This housing carries a slope mower's motor controller in rain, dust and 50 Hz engine shaking, and 500 are needed a year. In mm from the deck's top, centreline and front plane, a separate cover 348 wide starts 217 high, slopes down at 24 degrees and closes the back at 132; its M5 screws sit 161 to each side, 68 back on the slope and 54 high at the back; M6 deck screws come up 19 back, 120 out, and 108 back, 161 out. The front wall holds a 220 x 140 board on six M4 pillars (104 x 128 pitch, centred 80 high), a 60 mm fan 84 high, a contactor's M5 stud 140 left, 132 high, and a 12 mm lead hole 125 right, 150 high; each side has an 18 mm conduit hole 60 back, 133 high, and the left a 25 mm one 42 back, 162 high.

The fan's air needs a way out that rain cannot use, and louvres do that. A turret press punches the holes and forms the louvres in one setting, so the box is 1.5 mm DC01, punched, folded, welded and powder-coated.

Front wall and both sides are one blank. The back stays open until the cover goes on, and the 24 mm side flanges leave 300 mm between them, so the board goes in fully built.

The front wall's face stands 2 mm behind the front plane, room for the cover's 1.5 mm lip and a 0.5 mm gap. The wall carries the board, so a 16 mm flange along its top stiffens it against the engine's 50 Hz; its ringing is to be tested.

Each side has three louvres, 94 x 14 mm, low down and opening downward. Air comes in through a 57 mm hole at the fan and leaves through the louvres. The hole faces the battery box, 18 mm ahead of the front plane, which keeps slanting rain off it, but rain that falls between the two boxes runs down the wall, and through a bare hole the fan would draw it onto the board. So the wall has a roof of 1.5 mm sheet over the hole, 170 mm wide and 118 high, welded on without a gap. It stands out 15 mm, which leaves 5 mm to the battery box and the air's way open below and at both sides. The width is for work across a slope, where water runs slantwise down the wall: at 45 degrees, what passes the roof's end, 85 mm out and 34 above the hole's middle, stays (85 - 34) x 0.707 = 36 mm from that middle, clear of the hole's radius of 28.5.

Feet turned inward take the deck screws, and the sides' sloping and rear flanges take the cover's.

The part in CadQuery (millimetres):

```python
"""Control box. Front wall and two louvred sides, each with a foot, and with flanges under the panel."""

import math
import cadquery as cq

SHEET = 1.5  # also the inside radius of its bends
BEND = 2 * SHEET
LAP = 0.5  # gap under an overlapping cover, for two coats and the folds' tolerance
WING_HOLE_D = 25
SIGNAL_HOLE_AT = (-125, 150)
SMALL_HOLE_D = 12
CONTROL_L = 132
CONTROL_W = 348
CONTROL_H = 217
PANEL_SLOPE = 24
CONTROL_FLANGE = 24
CONTROL_FLOOR_L = 30
CORNER_RELIEF = 4
CONTROL_TOP_FLANGE = 16  # stiffens the front wall, which carries the controller, against the engine's shaking
CONTROL_WALL_X = -SHEET - LAP
CONTROL_BOLTS = [(x, side * y) for x, y in ((-19, 120), (-108, 161)) for side in (-1, 1)]  # in the front wall's foot and the sides' feet
PANEL_ROW, PANEL_SCREW_Y, PANEL_SCREW_Z = 74, 161, 54  # the row lies this far down the slope
LOUVRE_L, LOUVRE_W, LOUVRE_H, LOUVRE_X, LOUVRE_ZS = 94, 14, 5, -62, (24, 46, 68)  # the hoods' ends are sloped, not round
CONDUIT_HOLE_AT, CONDUIT_HOLE_D = (-60, 133), 18
FEED_HOLE_AT = (-42, 162)
CONTACTOR_AT = (140, 132)
BOARD_Z = 80
BOARD_HOLES = [(x, y) for x in (-104, 0, 104) for y in (-64, 64)]
BRIDGE_Y = 4
FAN_AT = (0, BOARD_Z + BRIDGE_Y)
FAN_SCREW_SPAN = 50
FAN_HOLE_D = 57
FAN_ROOF_W, FAN_ROOF_Z, FAN_ROOF_REACH = 170, 118, 15  # welded on without a gap, it keeps rain that runs down the front wall out of the fan's hole
CLEAR = {3: 3.4, 4: 4.5, 5: 5.5, 6: 6.6, 8: 9, 10: 11}
CLINCH = {4: (5.4, 7.9, 2), 5: (6.4, 8.7, 2), 6: (8.7, 11, 4)}  # shank, body, height
SIDES = (-1, 1)


def tan(degrees):
    return math.tan(math.radians(degrees))


def polar(r, degrees):
    return r * math.cos(math.radians(degrees)), r * math.sin(math.radians(degrees))


def sheet_face(points, plane, flanges):
    """A flat face of sheet, SHEET thick above its plane. flanges: {edge: outside height}, folded square upward at a radius of SHEET."""
    body = cq.Workplane(plane).polyline(points).close().extrude(SHEET)
    ends = points[1:] + points[:1]
    sense = math.copysign(1, sum(a[0] * b[1] - a[1] * b[0] for a, b in zip(points, ends)))
    s = math.sqrt(0.5)
    for k, height in flanges.items():
        a, b = plane.toWorldCoords(points[k]), plane.toWorldCoords(ends[k])
        out = (b - a).normalized().cross(plane.zDir) * sense
        section = cq.Plane(a, out, out.cross(plane.zDir))
        fold = (
            cq.Workplane(section)
            .moveTo(0, 0)
            .threePointArc((BEND * s, BEND - BEND * s), (BEND, BEND))
        )
        if height > BEND:
            fold = fold.lineTo(BEND, height).lineTo(SHEET, height)
        fold = (
            fold.lineTo(SHEET, BEND)
            .threePointArc((SHEET * s, BEND - SHEET * s), (0, SHEET))
            .close()
            .extrude((b - a).dot(section.zDir))
        )
        body = body.union(fold)
    return body


PANEL = cq.Plane((0, 0, CONTROL_H), (0, -1, 0), (-tan(PANEL_SLOPE), 0, 1))  # outer face of the slope: x to the right, y uphill
INNER_WALL_X = CONTROL_WALL_X - SHEET
STANDOFFS = [(-x, BOARD_Z + y) for x, y in BOARD_HOLES]
FAN_HOLES = [(u * FAN_SCREW_SPAN / 2, v * FAN_SCREW_SPAN / 2) for u in SIDES for v in SIDES]
FAN_SCREWS = [(FAN_AT[0] + u, FAN_AT[1] + v) for u, v in FAN_HOLES]


def louvres(drop):
    """Hoods on both sides that rise outward and open downward."""
    l, w, h = LOUVRE_L, LOUVRE_W, LOUVRE_H
    return (
        cq.Workplane("XY")
        .pushPoints([(LOUVRE_X, CONTROL_W / 2 - drop, z) for z in LOUVRE_ZS])
        .wedge(l, h, w, h, 0, l - h, 0, centered=(True, False, True))
        .mirror("XZ", union=True)
    )


def slope(x):
    return x, CONTROL_H + x * tan(PANEL_SLOPE) - (SHEET + BEND) * math.hypot(1, tan(PANEL_SLOPE))


half, low = CONTROL_W / 2 - BEND, BEND + CORNER_RELIEF
near, far = CONTROL_WALL_X - BEND, SHEET + BEND - CONTROL_L
top, start = slope(near)[1] + 1, near - CONTROL_FLANGE - 6  # foot and sloping flange start clear of the brake's punch
peak = CONTROL_H + CONTROL_WALL_X * tan(PANEL_SLOPE) - (SHEET + LAP) * math.hypot(1, tan(PANEL_SLOPE))
reach, root = half - CONTROL_FLANGE, top - BEND  # the top flange's punch passes between the sides' flanges
front = [(CORNER_RELIEF - half, BEND), (half - CORNER_RELIEF, BEND), (half, low), (half, top), (reach + CORNER_RELIEF, top), (reach + CORNER_RELIEF, root),
         (-reach - CORNER_RELIEF, root), (-reach - CORNER_RELIEF, top), (-half, top), (-half, low)]
side = [(near, low), (near - low, 0.5), (start + 2, 0.5), (start + 2, BEND), (start, BEND), (far + 3, BEND), (far, BEND + 3.5),
        (far, slope(far)[1] - 3.5), slope(far + 3), slope(start), slope(start + 2), (start + 2, slope(start + 2)[1] + 2.5), (near, top)]

box = sheet_face(front, cq.Plane((CONTROL_WALL_X, 0, 0), (0, -1, 0), (-1, 0, 0)), {0: CONTROL_FLOOR_L, 2: BEND, 8: BEND})

setback = BEND / tan((90 - PANEL_SLOPE) / 2)  # from the top flange's sharp corner to the ends of its bend
dx, dz = polar(setback, PANEL_SLOPE)
top_flange = (
    cq.Workplane("XZ")
    .moveTo(CONTROL_WALL_X, root)
    .lineTo(CONTROL_WALL_X, peak - setback)
    .tangentArcPoint((CONTROL_WALL_X - dx, peak - dz), relative=False)
    .line(*polar(setback - CONTROL_TOP_FLANGE, PANEL_SLOPE))
    .line(*polar(SHEET, PANEL_SLOPE - 90))
    .line(*polar(CONTROL_TOP_FLANGE - setback, PANEL_SLOPE))
    .tangentArcPoint((INNER_WALL_X, peak - setback), relative=False)
    .lineTo(INNER_WALL_X, root)
    .close()
    .extrude(reach, both=True)
)
box = box.union(top_flange)

side_plane = cq.Plane.named("XZ", (0, CONTROL_W / 2, 0))
box = box.union(sheet_face(side, side_plane, dict.fromkeys((4, 6, 8), CONTROL_FLANGE)).mirror("XZ", union=True))
box = box.union(louvres(0)).cut(louvres(SHEET))

fan_roof = cq.Workplane("XY", origin=(CONTROL_WALL_X, 0, FAN_ROOF_Z)).box(FAN_ROOF_REACH, FAN_ROOF_W, SHEET, centered=(False, True, False))
box = box.union(fan_roof)

box = box.cut(cq.Workplane("XZ").pushPoints([CONDUIT_HOLE_AT]).circle(CONDUIT_HOLE_D / 2).extrude(CONTROL_W, both=True))
box = box.cut(cq.Workplane("XZ").pushPoints([FEED_HOLE_AT]).circle(WING_HOLE_D / 2).extrude(-CONTROL_W))
box = box.cut(cq.Workplane("XY").pushPoints(CONTROL_BOLTS).circle(CLINCH[6][0] / 2).extrude(SHEET))
for d, points in ((CLEAR[4], STANDOFFS + FAN_SCREWS), (5, [CONTACTOR_AT]), (SMALL_HOLE_D, [SIGNAL_HOLE_AT]), (FAN_HOLE_D, [FAN_AT])):
    box = box.cut(cq.Workplane("YZ", origin=(INNER_WALL_X, 0, 0)).pushPoints(points).circle(d / 2).extrude(SHEET))
for plane, v in ((PANEL, -PANEL_ROW), (cq.Plane.named("YZ", (-CONTROL_L, 0, 0)), PANEL_SCREW_Z)):
    screws = [(-PANEL_SCREW_Y, v), (PANEL_SCREW_Y, v)]
    box = box.cut(cq.Workplane(plane).pushPoints(screws).circle(CLINCH[5][0] / 2).extrude(5 * SHEET / 2, both=True))

result = box
```
